The rear of our pallet truck's body needs a cover on its right side. It must come off sideways while the sensor pole stays up.

x runs forward from the back of the body, y to the right of the middle, z up from the floor.
- Its outside continues the front cover, which starts at x = 170: upright at y = 390 up to z = 260, then inward on a radius of 520 to a lean of 28°, straight on, over a 35 shoulder, to a flat top at z = 620.
- It stands above a skirt that ends at z = 174, and meets the left cover at the middle.
- The rear wall, x = 0 to 8, follows the same outline 5 further in. Tabs for its screws will be fixed inside your cover.
- A steel cap lies under the top, at z = 617. On it stands the pole's foot, 124 long and 118 wide, centred at x = 85, y = 0.
- An emergency stop with a 22 thread sits at x = 88, z = 546, square to the surface.

People will lean on it. 300 a year.

The shape curves in one direction only, so a flat sheet can make it. At 300 a year that beats any mould. I use 3 mm mild steel, laser-cut with its openings and then rolled at shoulder and flank. At 3 mm the top rests on the cap at 617, so someone leaning on it presses on the chassis. The sides keep 2 clear of the rear wall's edge.

It runs from x = 0 to 168, which leaves a 2 mm joint to the front cover, and stops 0.5 short of the middle.

The pole decides the cut-out. A notch in the top, 126 long and 59.5 deep, is open toward the middle, with 1 mm of room round the foot. So the cover slides away to the right, and the pole never has to be touched.

The stop button's hole is 22.3. It lies in the straight part of the flank, so the button's flange seats flat.

CAD program (CadQuery, mm):

```python
"""Right housing. In this program y runs to the left, so the cover lies at negative y."""

import math
import cadquery as cq


def sin(a):
    return math.sin(math.radians(a))


def cos(a):
    return math.cos(math.radians(a))


def tan(a):
    return math.tan(math.radians(a))


HALF, TOP, SEAM = 390, 620, 170  # half width, height, and where the front cover begins
ARCH_FOOT, ARCH_R, ARCH_LEAN, SHOULDER_R, HOUSING_T = 260, 520, 28, 35, 3
SKIRT_TOP = 174
STOP_X, STOP_Z, STOP_D = 88, 546, 22
CAP_TOP = TOP - HOUSING_T
POLE_X = 85
FOOT_L = 124
FOOT_W = 118
FOOT_R = 10

s = -1


def arch_half(z):
    """Half the width of the body at height z."""
    knee = ARCH_FOOT + ARCH_R * sin(ARCH_LEAN)
    up = min(max(z, ARCH_FOOT), knee) - ARCH_FOOT
    return HALF - ARCH_R + math.sqrt(ARCH_R**2 - up**2) - max(z - knee, 0) * tan(ARCH_LEAN)


def arch(inset, foot):
    """One side of the body, from its section across the truck."""
    r = ARCH_R - inset

    def on_arch(a):
        return (s * (HALF - ARCH_R + r * cos(a)), ARCH_FOOT + r * sin(a))

    knee = on_arch(ARCH_LEAN)
    top = TOP - inset
    return (
        cq.Workplane("YZ")
        .moveTo(s * 0.5, foot)
        .lineTo(s * (HALF - inset), foot)
        .lineTo(s * (HALF - inset), ARCH_FOOT)
        .threePointArc(on_arch(ARCH_LEAN / 2), knee)
        .lineTo(knee[0] - s * (top - knee[1]) * tan(ARCH_LEAN), top)
        .lineTo(s * 0.5, top)
        .close()
        .extrude(SEAM - 2)
        .faces(">Z")
        .edges("<Y")
        .fillet(SHOULDER_R - inset)
    )


stop_seat = cq.Plane(
    origin=(STOP_X, s * arch_half(STOP_Z), STOP_Z),
    xDir=(1, 0, 0),
    normal=(0, s * cos(ARCH_LEAN), sin(ARCH_LEAN)),
)

pole_foot = (
    cq.Workplane("XY", origin=(POLE_X, 0, CAP_TOP))
    .rect(FOOT_L + 2, FOOT_W + 2)
    .extrude(HOUSING_T)
    .edges("|Z")
    .fillet(FOOT_R + 1)
)
stop_bore = cq.Workplane(stop_seat).circle((STOP_D + 0.3) / 2).extrude(-10)

housing = (
    arch(0, SKIRT_TOP)
    .cut(arch(HOUSING_T, SKIRT_TOP - 1))
    .cut(pole_foot)
    .cut(stop_bore)
)

result = housing
```
